- Last shaft of a servo gearbox that guides a telescope. It drives a toothed segment and also turns a position sensor.
- Datum: the gearbox's mounting face, z = 0, with the case on the plus side.
- Segment: module 1.5, 288 teeth, from z = −37 to −22, with 229.5 mm between centres. The way to it is a 34 mm hole through a 10 mm bracket.
- Bearings: 12 × 28 × 8 from z = 1 to 9, and 8 × 22 × 7 from z = 22 to 29. A bronze wheel with a 12 mm bore sits between them on a 3 × 3 key.
- Sensor: a sprung blade 3 mm wide enters the shaft's upper end by 3.5 mm.
- Worst load: 420 N at the teeth, 5.7 N m.
- The shaft goes in from below. Vacuum grease only.
- Six a year.

The centre distance leaves 18 teeth for the pinion, 30 mm over the tips, which passes the 34 mm hole. Cutting pinion and shaft from one bar of 42CrMo4 saves a joint in a drive that must not have play.

Diameters step down from the pinion: 16 mm neck, 12 mm for lower bearing and wheel, 8 mm for the upper bearing. The shaft therefore slides in from below, and the neck's shoulder stops it at z = 1. Both bearing seats are turned in one chucking and are 0.006 mm over size, so the inner rings can't creep. The wheel's seat is 0.04 mm under 12, so the wheel slides on over its key; retaining compound between wheel and shaft takes up that play.

The teeth run from z = −35 to −19 and overlap the segment by 13 mm. The middle of that overlap lies 33.5 mm from the lower bearing's: about 450 N × 33.5 mm on a 12 mm shaft is 89 MPa.

Keyway and a 3 × 4 mm end slot for the blade are milled, and the teeth are hobbed.

The part in build123d (millimetres):

```python
"""Output pinion."""

import math
from functools import cache
from build123d import *

SLIP = 0.04
RACE_FIT = 0.006
DRIVE_MODULE = 1.5
OUTPUT_TEETH = 18
DRIVE_BACKLASH = 0.06
GEAR_CASE_H = 22
GEAR_CASE_FLOOR = 9
OUTPUT_BEARING, TOP_BEARING = (12, 28, 8), (8, 22, 7)       # 6001, 608
OUTPUT_PINION_Z, OUTPUT_NECK = (-35, -19), 16
DRIVE_KEY = (3, 3, 8, 1.8)
POT_SLOT = (3, 4)
DOWN = (Align.CENTER, Align.CENTER, Align.MAX)


def polar(radius, angle):
    return radius * math.cos(math.radians(angle)), radius * math.sin(math.radians(angle))


def radial(angle, radius, z=0):
    """A place on the side of a piece: z points outward, y along the piece's axis."""
    return Rot(0, 0, angle) * Pos(radius, 0, z) * Plane.YZ.location


def half_section(*corners):
    """What is revolved about Z: corners are (diameter, z), or (diameter, z, chamfer)."""
    points, at = [], [Vector(c[0] / 2, c[1]) for c in corners]
    for k, corner in enumerate(corners):
        if len(corner) == 2:
            points.append(at[k])
        else:
            points += [at[k] + (other - at[k]).normalized() * corner[2] for other in (at[k - 1], at[(k + 1) % len(at)])]
    with BuildSketch(Plane.XZ) as sketch:
        with BuildLine():
            Polyline(*points, close=True)
        make_face()
    return sketch.sketch


def tip_diameter(module, teeth):
    return module * (teeth + 2)


def tooth_gaps(module, teeth, backlash, z=0, gaps=None, turn=0):
    """The gaps that a 20 degree hob leaves, the first of them on +X; gaps: which ones."""
    radius, angle, tip = module * teeth / 2, math.radians(20), 0.38 * module
    depth, half = 1.25 * module - tip, math.pi * module / 4 + backlash / 2
    corner = half - depth * math.tan(angle) - tip / math.cos(angle)

    def cut_by(reach, slope, rolled):
        x, y = reach * math.cos(slope), radius - reach * math.sin(slope)
        return math.hypot(x, y), math.degrees(math.atan2(x, y) - rolled / radius)

    flank = [cut_by(depth / math.sin(s) + tip, s, depth / math.tan(s) - corner) for s in map(math.radians, (90, 62, 42, 28))]
    past_tip = radius * math.sin(angle) - math.sqrt((radius + 1.2 * module) ** 2 - (radius * math.cos(angle)) ** 2)
    flank += [cut_by(reach, angle, reach / math.cos(angle) - half) for reach in (1.5 * module, 0.7 * module, 0, past_tip / 2, past_tip)]
    left, right = ([polar(r, way * a) for r, a in flank] for way in (1, -1))
    with BuildSketch() as gap:
        with BuildLine():
            Spline(*left)
            Polyline(left[-1], (left[-1][0] + module / 4, 0), right[-1])
            Spline(*right)
            Line(left[0], right[0])
        make_face()
    return Sketch([Pos(0, 0, z) * Rot(0, 0, turn + 360 * k / teeth) * gap.face() for k in gaps or range(teeth)])


def cut_teeth(module, teeth, backlash, z0, z1, gaps=None):
    extrude(tooth_gaps(module, teeth, backlash, z0, gaps), z1 - z0, dir=(0, 0, 1), mode=Mode.SUBTRACT)


def shaft_keyway(key, shaft, z):
    """A round-ended keyway on +X, about z."""
    with BuildSketch(radial(0, shaft / 2 - key[3], z)) as way:
        SlotOverall(key[2] + key[0], key[0], rotation=90)
    extrude(way.sketch, key[1], mode=Mode.SUBTRACT)


OUTPUT_SEAT_Z, OUTPUT_END = GEAR_CASE_FLOOR - OUTPUT_BEARING[2], GEAR_CASE_H + TOP_BEARING[2]
DRIVE_KEY_Z = (GEAR_CASE_FLOOR + GEAR_CASE_H) / 2


@cache
def output_pinion_blank():
    tip, (low, high) = tip_diameter(DRIVE_MODULE, OUTPUT_TEETH), OUTPUT_PINION_Z
    lower, wheel, upper = OUTPUT_BEARING[0] + RACE_FIT, OUTPUT_BEARING[0] - SLIP, TOP_BEARING[0] + RACE_FIT
    with BuildPart() as part:
        revolve(half_section((0, low), (tip, low, 1), (tip, high), (OUTPUT_NECK, high), (OUTPUT_NECK, OUTPUT_SEAT_Z), (lower, OUTPUT_SEAT_Z), (lower, GEAR_CASE_FLOOR - 0.5),
                             (wheel, GEAR_CASE_FLOOR), (wheel, GEAR_CASE_H, 0.3), (upper, GEAR_CASE_H), (upper, OUTPUT_END, 0.3), (0, OUTPUT_END)), Axis.Z)
    return part.part


@cache
def make_output_pinion():
    with BuildPart() as part:
        add(output_pinion_blank())
        shaft_keyway(DRIVE_KEY, OUTPUT_BEARING[0], DRIVE_KEY_Z)
        with Locations((0, 0, OUTPUT_END)):             # drives the potentiometer's blade
            Box(OUTPUT_NECK, *POT_SLOT, align=DOWN, mode=Mode.SUBTRACT)
        cut_teeth(DRIVE_MODULE, OUTPUT_TEETH, DRIVE_BACKLASH, *OUTPUT_PINION_Z)
    return part.part


result = make_output_pinion()
```
